We need the upright plates of a robot's pedestal: two per robot, 300 a year. The pair stands on a base plate and props a long horizontal beam well beyond it.

Datum: middle of the base plate's underside, x along the beam, z up.
- Base plate: 548 long, its top at z = 20. The plate is welded to it.
- Flange under the beam: underside at z = 472, from x = -270 to 1,422, welded on.
- Cross webs between the pair, hanging from z = 472: full height at x = -205 and 207, 205 high at x = 750, 108 high at x = 1,280.

Each plate takes 3 kN downward at x = 1,405. The beam itself takes the twist. Riggers also need a place for a sling near the outer end. It stands indoors, in a moulding shop.

The plate is a bracket that reaches more than a metre past its foot, so I put the depth where the bending is. It is about 290 mm deep where the outrigger leaves the foot and tapers to about 95 near the tip, which still covers each cross web.

Near x = 900 the plate is about 185 deep. There 3,000 N x 505 mm on a 10 mm thickness gives 26 MPa, low for S235. The thickness therefore serves stiffness and welding more than strength.

One laser cut from 10 mm plate makes the whole outline, with no tooling. The inner corner, where the outrigger leaves the foot, has a radius of 95 to spread the stress. The foot stops 8 mm short of the base plate's ends, and the tip runs 8 mm past the flange, which leaves room for fillet welds.

A 64 mm hole at x = 1,378, z = 426 takes the sling. The laser leaves its edges square, and square edges can cut a loaded textile sling, so both are rounded to a radius of 3 mm with a hand-held cutter after the laser. That is still less than most slings are thick, so the riggers must also put a protective sleeve on the sling there. The tip's lower corner is rounded about it. The rear edge is drawn in at mid-height.

The model, in CadQuery:

```python
"""Pedestal side, drawn flat: x is the brief's x, y is the brief's z, and the thickness runs along z."""

import cadquery as cq

BASE_L = 548
BASE_T = 20
SIDE_T = 10
FLANGE_Z = 472
OUTRIGGER_ROOT, OUTRIGGER_TIP, EYE, EYE_D = 170, (1430, 384), (1378, 426), 64
EYE_EDGE_R = 3


def outline(*corners):
    """A plate through corners (x, y) or (x, y, radius)."""
    plate = cq.Workplane("XY").polyline([c[:2] for c in corners]).close().extrude(SIDE_T)
    for x, y, radius in (c for c in corners if len(c) == 3):
        plate = plate.edges("|Z").edges(cq.selectors.NearestToPointSelector((x, y, SIDE_T / 2))).fillet(radius)
    return plate


heel = BASE_L / 2 - 8
side = outline((-heel, BASE_T), (heel, BASE_T), (heel, OUTRIGGER_ROOT, 95), (*OUTRIGGER_TIP, 52), (OUTRIGGER_TIP[0], FLANGE_Z),
               (-heel, FLANGE_Z), (-heel, 365, 60), (-216, 280, 120))
side = side.faces(">Z").workplane(origin=(0, 0, 0)).pushPoints([EYE]).hole(EYE_D)  # lifting eye
side = side.edges("%CIRCLE").edges(cq.selectors.RadiusNthSelector(0)).fillet(EYE_EDGE_R)  # both edges of the eye, the smallest circles, to spare the sling

result = side
```
